- The bone between a robot's right arm-turning drive and its elbow drive. Datum: the upper drive's output face, z = 0, on its axis; x negative away from the body, y negative forward.
- Upper drive: 12 mm pilot, six M4 threads and four 3 mm dowels on a 22 mm circle.
- Elbow drive: axis along x at y = -18.5, z = -198. Output face at x = -24, with the forearm turning beyond it. Nose 59 mm, shoulder at x = -16, body 74 mm across toward the body. Six M3 threads on a 67 mm circle; screws come from the output side.
- Leads run from the upper drive's centre to the elbow drive's back, on the body side.
- A sleeve leaves 52 × 50 mm, corners rounded, down to z = -140. It is screwed on with M3 at x = -5, z = -18, front and rear.
- Load: 40 N m from either drive.
- 50 a year.

The leads must be laid in from the body's side, so a closed tube is out. I mill a channel from a 7075-T6 block, open toward the body.

Its web is 7 mm thick and 39 mm wide, and lies at x = -16 to -23, 1 mm from the forearm's plane. Two ribs, 3 mm thick, reach 16 mm inward. At the bottom the web widens into a 78 mm ring with a 59 mm bore for the elbow drive. The M3 heads sink in flush over 4 mm of metal.

The top is a 7 mm foot with the pilot bore. Its dowel holes are 3.1 mm, so it slides over the drive's pins.

Bending by 40 N m gives only 12 MPa. Twist governs an open section: 40 N m × 7 mm / 4,750 mm⁴ = 59 MPa, and up to about 2.6° at that peak. I accept this for the access; the elbow's load of about 10 N m twists it by about 0.6°.

The sleeve's M3 threads go through both ribs.

CAD program (CadQuery, mm):

```python
"""Right upper arm."""

import math
import cadquery as cq

CLEAR = {3: 3.4, 4: 4.5}  # ISO 273, medium
COUNTERBORE = {3: 6}
LEAD_IN = 0.4  # chamfer on bores, spigots and shaft ends
DOWEL_PLAY = 0.1
ARM = dict(
    nose=59, mount=8,
    mount_circle=67, mount_screw=3, mount_count=6, out_circle=22, out_screw=4, out_count=6,
    dowel=3, pilot=12)
RING_GRIP = 4  # metal under the heads of a unit's mounting screws
THIN_GRIP = 7
ARM_RING = 39
ELBOW_DOWN = 198
ELBOW_AHEAD = 18.5
ELBOW_FACE = 24
SPINE_HALF, SPINE_RIB, SLEEVE_SCREW = 19.5, 3, (5, -18)


def polar(radius, angle):
    return (radius * math.cos(math.radians(angle)), radius * math.sin(math.radians(angle)))


def unit_seat(body):
    """The bore and screw holes that hold a unit by its nose."""
    web = ELBOW_FACE - ARM["mount"]

    def ring(x):
        return cq.Workplane("YZ", origin=(x, -ELBOW_AHEAD, -ELBOW_DOWN))

    body = body.cut(ring(web).circle(ARM["nose"] / 2).extrude(ARM["mount"]))
    body = (
        body.edges("%CIRCLE")
        .filter(lambda e: abs(e.radius() - ARM["nose"] / 2) < 0.01 and abs(e.Center().x - web) < 0.01)
        .chamfer(LEAD_IN)
    )
    screws = (
        ring(web)
        .polarArray(ARM["mount_circle"] / 2, 0, 360, ARM["mount_count"])
        .circle(CLEAR[ARM["mount_screw"]] / 2)
        .extrude(ARM["mount"])
    )
    heads = (
        ring(web + RING_GRIP)
        .polarArray(ARM["mount_circle"] / 2, 0, 360, ARM["mount_count"])
        .circle(COUNTERBORE[ARM["mount_screw"]] / 2)
        .extrude(ARM["mount"] - RING_GRIP)
    )
    return body.cut(screws).cut(heads)


def output_seat(body, grip):
    """The pilot bore, dowel holes and screw holes of a link that sits on a unit's output."""
    body = body.cut(cq.Workplane("XY").circle(ARM["pilot"] / 2).extrude(-grip))
    body = (
        body.edges("%CIRCLE")
        .filter(lambda e: abs(e.radius() - ARM["pilot"] / 2) < 0.01 and abs(e.Center().z) < 0.01)
        .chamfer(LEAD_IN)
    )
    # The dowels carry the output's torque; they stand between its screws.
    dowels = (
        cq.Workplane("XY")
        .pushPoints([polar(ARM["out_circle"] / 2, angle) for angle in (30, 150, 210, 330)])
        .circle((ARM["dowel"] + DOWEL_PLAY) / 2)
        .extrude(-grip)
    )
    screws = (
        cq.Workplane("XY")
        .polarArray(ARM["out_circle"] / 2, 0, 360, ARM["out_count"])
        .circle(CLEAR[ARM["out_screw"]] / 2)
        .extrude(-grip)
    )
    return body.cut(dowels).cut(screws)


def make_left_upper_arm():
    """A channel, open toward the body, from the yaw output down to the ring that holds the elbow unit."""
    half, web, out, low = SPINE_HALF, ELBOW_FACE - ARM["mount"], ELBOW_FACE - 1, ARM_RING + 8 - ELBOW_DOWN

    plate = (
        cq.Workplane("YZ", origin=(web, 0, 0))
        .center(0, -ELBOW_DOWN / 2)
        .rect(2 * half, ELBOW_DOWN)
        .extrude(out - web)
        .union(
            cq.Workplane("YZ", origin=(web, -ELBOW_AHEAD, -ELBOW_DOWN))
            .circle(ARM_RING)
            .extrude(out - web)
        )
        .edges("|X")
        .filter(lambda e: 1 - ELBOW_DOWN < e.Center().z < -1)
        .fillet(7)
    )

    top = (
        cq.Workplane("XY")
        .moveTo(out, half)
        .lineTo(0, half)
        .threePointArc((-half, 0), (0, -half))
        .lineTo(out, -half)
        .close()
        .extrude(-THIN_GRIP)
    )

    inner = half - SPINE_RIB
    ribs = (
        cq.Workplane("YZ")
        .polyline([
            (inner, -THIN_GRIP), (inner, low), (half, low), (half, -1),
            (-half, -1), (-half, low), (-inner, low), (-inner, -THIN_GRIP),
        ])
        .close()
        .extrude(web)
        .edges("|X")
        .filter(lambda e: abs(e.Center().z + THIN_GRIP) < 0.01)
        .fillet(4.1)
    )

    body = plate.union(top).union(ribs)
    body = unit_seat(body)
    body = output_seat(body, THIN_GRIP)
    return body.cut(cq.Workplane("XZ").center(*SLEEVE_SCREW).circle(3 / 2).extrude(half, both=True))


piece = make_left_upper_arm()

result = piece.mirror("YZ")
```
